- Job: inner half of a floor robot's left wheel gearbox, which is also the wheel's swing arm.
- Datum: arm pivot at the motor's face; x forward, y down, z outward.
- Motor: 24.4 mm can on the inner side, boss 6.4 × 1.6, M3 threads at y ±8.5.
- Gears: 2 mm pins at x −18 and −39; axle at x −60 in a bush 8 × 4 mm, z 2 to 6. Wheel radii 14.9, 17.2 and 16.9; their inner faces at z 2.8, 6.3 and 10.7.
- Lid: meets the case at z 16; its screw holes, for 2.2 mm screws, at (12.4, 0) and (−75, ±15).
- Pivot bearing: 29.4 mm bore in a 2 mm wall, z −2.5 to −0.5.
- Ride stop: pad at y −20, x −70 to −60.
- Spring: pulls 13.5 N rearward at (7.2, −27), through a roof slot at z −0.2 to 3.2. The slot's rear end, at x −9.5, stops the ear when the arm has dropped 30°.
- Loads: 16 N at the axle, 0.6 N m peak wheel torque; hair and dust.
- 120,000 a year.

One part has to hold three gear centres, the pivot and the spring, so it must be stiff and repeatable. I mould it in PA6 with 30% glass.

The tray has a 2 mm floor and 1.8 mm sides. Bosses of different heights carry the two pins just under their gears, and an 11.4 mm boss grips the bush in a 7.92 mm seat.

The pivot is a 29 mm sleeve round the motor itself. Its 25 mm bore clears the can, so the pivot needs no length of its own. The top edge runs flat at y −20 over the axle, and the wheel's load passes straight up into the pad.

The spring's ear is 7 mm wide and 2.6 mm thick. Its hole lies 11.5 mm clear of the case, so the root sees 13.5 × 11.5 / (2.6 × 7² / 6) = 7.3 MPa. Above the ear the wall is shaped by the mould half that draws outward, as the ear bars the other half. With the lean of the other walls it would widen toward the rim by 0.14 mm and catch. So a strip of it is thickened on its outside by 0.28 mm at the ear, running out to nothing at the rim, and leans 0.6° the other way. The strip is 7.6 mm wide at the ear and 9 mm at the rim: its sides lean by 3°, so that the mould's halves shut there without scraping. Three lugs inside the rim take the lid's screws.

CAD program (CadQuery, mm):

```python
"""Gear case left."""

import math
import cadquery as cq

WALL = 2
DRAFT = 0.6
SHUT = 3  # the lean of edges along which the mould's halves shut on each other
PLAY = 0.2
LEAD_IN = 0.4
TIGHT = 0.08
SMALL = 2.2
PILOT = 0.8
BOSS = 5.6
ARM_DROP = 30
WHEEL_STAGES = ((0.5, 14, 58), (0.6, 14, 56), (0.7, 13, 47))  # module, pinion, wheel: 59.9 to 1
WHEEL_SHAFTS = [-sum(m * (a + b) / 2 for m, a, b in WHEEL_STAGES[:k]) for k in range(4)]
ARM = -WHEEL_SHAFTS[3]
CASE_DEPTH = 16
CASE_HALF = 20
CASE_NOSE = 16.5
SLEEVE_D = 29
LID_SCREWS = ((12.4, 0), (-ARM - 15, 15), (-ARM - 15, -15))
WHEEL_MOTOR_SCREWS = ((0, 8.5), (0, -8.5))
EAR_R, EAR_HALF, EAR_THICK, EAR_HOLE, EAR_LEAN = 28, 3.5, 2.6, 2.4, ARM_DROP / 2
EAR_ANGLE = EAR_LEAN - 90


def polar(r, angle, about=(0, 0)):
    return (about[0] + r * math.cos(math.radians(angle)), about[1] + r * math.sin(math.radians(angle)))


def hull(circles, z):
    """The outline, at the height z, of a band round circles (x, y, r) that follow each other anticlockwise."""
    leaves = [
        math.degrees(math.atan2(b[1] - a[1], b[0] - a[0]) - math.acos((a[2] - b[2]) / math.dist(a[:2], b[:2])))
        for a, b in zip(circles, (*circles[1:], circles[0]))
    ]
    outline = cq.Workplane("XY", origin=(0, 0, z))
    for k, circle in enumerate(circles):
        start, sweep = leaves[k - 1], (leaves[k] - leaves[k - 1]) % 360
        first = polar(circle[2], start, circle)
        outline = outline.lineTo(*first) if k else outline.moveTo(*first)
        outline = outline.threePointArc(
            polar(circle[2], start + sweep / 2, circle), polar(circle[2], start + sweep, circle)
        )
    return outline.close().val()


def taper(length, draft=DRAFT):
    return abs(length) * math.tan(math.radians(draft))


def prism(circles, z0, z1, draft=DRAFT):
    """The band round the circles from z0 to z1, narrowing on the way by the draft."""
    end = [(x, y, r - taper(z1 - z0, draft)) for x, y, r in circles]
    return cq.Workplane(obj=cq.Solid.makeLoft([hull(circles, z0), hull(end, z1)], True))


def post(x, y, d, z0, z1, draft=DRAFT):
    return cq.Workplane(
        obj=cq.Solid.makeCone(
            d / 2,
            d / 2 - taper(z1 - z0, draft),
            abs(z1 - z0),
            cq.Vector(x, y, z0),
            cq.Vector(0, 0, math.copysign(1, z1 - z0)),
        )
    )


def boss(x, y, root, top, d=BOSS):
    return post(x, y, d, top, root, -DRAFT)


CASE_GEARS = ((2.8, 5.8), (6.3, 10.1), (10.7, 15.5))
PIN_D = 2
BUSH_D = 8


def case_shape(by=0):
    """The circles round which the case runs, grown by the given amount."""
    corner = -ARM - 14
    circles = (
        (0, 0, CASE_NOSE),
        (WHEEL_SHAFTS[1], 0, CASE_HALF),
        (corner, CASE_HALF - 6, 6),
        (corner, 6 - CASE_HALF, 6),
        (WHEEL_SHAFTS[1], 0, CASE_HALF),
    )
    return [(x, y, r + by) for x, y, r in circles]


def arm_ear():
    """The ear that stands up through the wheel cover."""
    return (
        cq.Workplane("XY")
        .center(*polar((CASE_NOSE - 4 + EAR_R) / 2, EAR_ANGLE))
        .slot2D(EAR_R - (CASE_NOSE - 4) + 2 * EAR_HALF, 2 * EAR_HALF, EAR_ANGLE)
        .extrude(EAR_THICK)
    )


def ear_wedge():
    """It thickens the wall above the ear, which the mould half that draws outward shapes, so that the wall narrows toward the rim."""
    lean = taper(CASE_DEPTH - EAR_THICK, SHUT)
    strip = (
        cq.Workplane("XY", origin=(CASE_NOSE, 0, CASE_DEPTH))
        .rect(8, 2 * EAR_HALF + 2)
        .workplane(offset=EAR_THICK - CASE_DEPTH)
        .rect(8 - 2 * lean, 2 * EAR_HALF + 2 - 2 * lean)
        .loft(ruled=True)
        .rotate((0, 0, 0), (0, 0, 1), EAR_ANGLE)
    )
    return prism(case_shape(), CASE_DEPTH, EAR_THICK, -DRAFT).intersect(strip)


def case_cavity():
    """The room inside the case, round the lugs of the lid's screws, with all its edges rounded but those at the mouth."""
    cavity = prism(case_shape(-1.8), CASE_DEPTH, WALL)
    for x, y in LID_SCREWS:
        cavity = cavity.cut(prism([(x, y, 2.4), (x + math.copysign(6, x), 1.4 * y, 7)], CASE_DEPTH, WALL, -DRAFT))
    # the upright edges where the lugs meet the wall
    uprights = [(x, side * y, 9) for x, y in ((13.65, 5.24), (-78.15, 13.2), (-73.2, 18.15)) for side in (1, -1)]
    edges = cavity.edges("<Z").vals()
    edges += [cavity.edges(cq.selectors.NearestToPointSelector(point)).val() for point in uprights]
    return cavity.newObject(edges).fillet(WALL / 2)


# shell, ear and motor sleeve
case = prism(case_shape(), CASE_DEPTH, 0).union(arm_ear()).union(ear_wedge())
case = (
    case.union(post(0, 0, SLEEVE_D, 0, -5.5))
    .edges(cq.selectors.BoxSelector((-15, -15, -0.1), (15, 15, 0.1), boundingbox=True))
    .fillet(WALL / 4)
)
case = case.cut(case_cavity()).cut(post(0, 0, 25, -5.5, 0))

# bosses of the arm's bush and of the gear pins
case = (
    case.union(boss(-ARM, 0, WALL, 6, BUSH_D + 3.4))
    .edges(cq.selectors.BoxSelector((-ARM - 6, -6, WALL - 0.1), (-ARM + 6, 6, WALL + 0.1), boundingbox=True))
    .fillet(WALL / 2)
)
for x, (low, _) in zip(WHEEL_SHAFTS[1:3], CASE_GEARS):
    case = case.union(boss(x, 0, WALL, low - PLAY))if False else case.union(boss(x, 0, WALL, low - PLAY, 5.2))
    case = case.cut(post(x, 0, PIN_D + 0.02, 1, low - PLAY, -DRAFT))

# seat of the bush, with a lead-in at its mouth
case = case.cut(cq.Workplane("XY", origin=(-ARM, 0, WALL)).circle((BUSH_D - TIGHT) / 2).extrude(6 - WALL))
case = case.cut(post(-ARM, 0, BUSH_D - TIGHT + 2 * LEAD_IN, 6, 6 - LEAD_IN, 45))

# motor, lid screws and ear
case = case.cut(cq.Workplane("XY").circle(6.5 / 2).extrude(WALL))
case = case.cut(cq.Workplane("XY").pushPoints(WHEEL_MOTOR_SCREWS).circle(3.3 / 2).extrude(WALL))
for x, y in LID_SCREWS:
    case = case.cut(post(x, y, PILOT * SMALL, CASE_DEPTH, CASE_DEPTH - 7))
case = case.cut(cq.Workplane("XY").center(*polar(EAR_R, EAR_ANGLE)).circle(EAR_HOLE / 2).extrude(EAR_THICK))

result = case
```
